If a linear axis overruns, two rubber buffers hit the plastic cover on the slide's end. Behind the plastic, something must lead the force up into the aluminium slide body. Widths are from the middle, heights from the axis's base.

- Force: 650 N on each side, centred at ±24, height 83, arriving through ribs between 19 and 30.
- The body's end face starts at height 93; two pockets at ±20, 7 wide, reach up to 98.1.
- Room between body and plastic cap: 2.5 thick, heights 79 to 108.
- A sliding tongue, 16 wide, fills the middle up to height 96.
- Snap hooks pass outside ±25.7, between heights 84.7 and 92.3.
- Cap: M4 screws at ±20, 3.1 mm pins at ±11.5, all at height 102.
- No permanent bend allowed. 4,000 a year.

The force arrives below the body's edge, so this plate is a short cantilever, and with only 2.5 mm of room the steel must be strong. Each leg is 16.8 wide. Counted from the top of the pockets, the lever is 15.1 mm: 650 x 15.1 / (16.8 x 2.5² / 6) = 560 MPa. Ordinary structural steel would stay bent. Wear steel of 450 HB yields at about 1,200 MPa and is sold hard, so it needs no heat treatment after cutting.

The outline is flat and laser cut. A notch 16.8 wide, up to height 98, clears the tongue. Above 84.4 the plate is 50.4 wide and passes inside the hooks. Below them it spreads to feet 60 wide, to catch the outermost ribs. Holes of 3.0 press onto the cap's pins, so plate and cap go on as one piece. Tumbling and blackening finish it.

The part in FreeCAD (millimetres):

```python
"""Stop plate."""

import FreeCAD as App
import Part
from FreeCAD import Vector

CLEAR = {4: 4.5, 6: 6.6, 8: 9}
TONGUE_W = 16
CAP_WALL = 1.7
CAP_FRONT_X = 4.2
CAP_SCREW_Y = 20
CAP_SCREW_Z = 102
PILOT_D = 3
PILOT_Y = 11.5
STOP_W, STOP_Z, STOP_FOOT_W, STOP_FOOT_Z, STOP_NOTCH_Z, STOP_R = 50.4, (79.6, 107.4), 60, 84.4, 98, 1
STOP_T = CAP_FRONT_X - CAP_WALL
SIDES = (1, -1)
Z = Vector(0, 0, 1)


def both_halves(half):
    """The corners of an outline that is symmetric about its first coordinate's zero."""
    return half + [(-u, v) for u, v in reversed(half)]


def stop_outline():
    """The stop plate as seen along the axis: it leads a buffer's force from its feet up into the slide body."""
    (low, high), notch = STOP_Z, TONGUE_W / 2 + 0.4
    corners = both_halves([(notch, STOP_NOTCH_Z), (notch, low), (STOP_FOOT_W / 2, low), (STOP_FOOT_W / 2, STOP_FOOT_Z), (STOP_W / 2, STOP_FOOT_Z), (STOP_W / 2, high)])
    points = [Vector(u, v, 0) for u, v in corners]
    return Part.Face(Part.makePolygon(points + points[:1]))


plate = stop_outline().extrude(Z * STOP_T)
plate = plate.makeFillet(STOP_R, [e for e in plate.Edges if e.BoundBox.ZLength > STOP_T / 2])
for y, d in (CAP_SCREW_Y, CLEAR[4]), (PILOT_Y, PILOT_D):
    for side in SIDES:
        plate = plate.cut(Part.makeCylinder(d / 2, STOP_T + 2, Vector(side * y, CAP_SCREW_Z, -1), Z))

result = plate
Part.show(result)
```
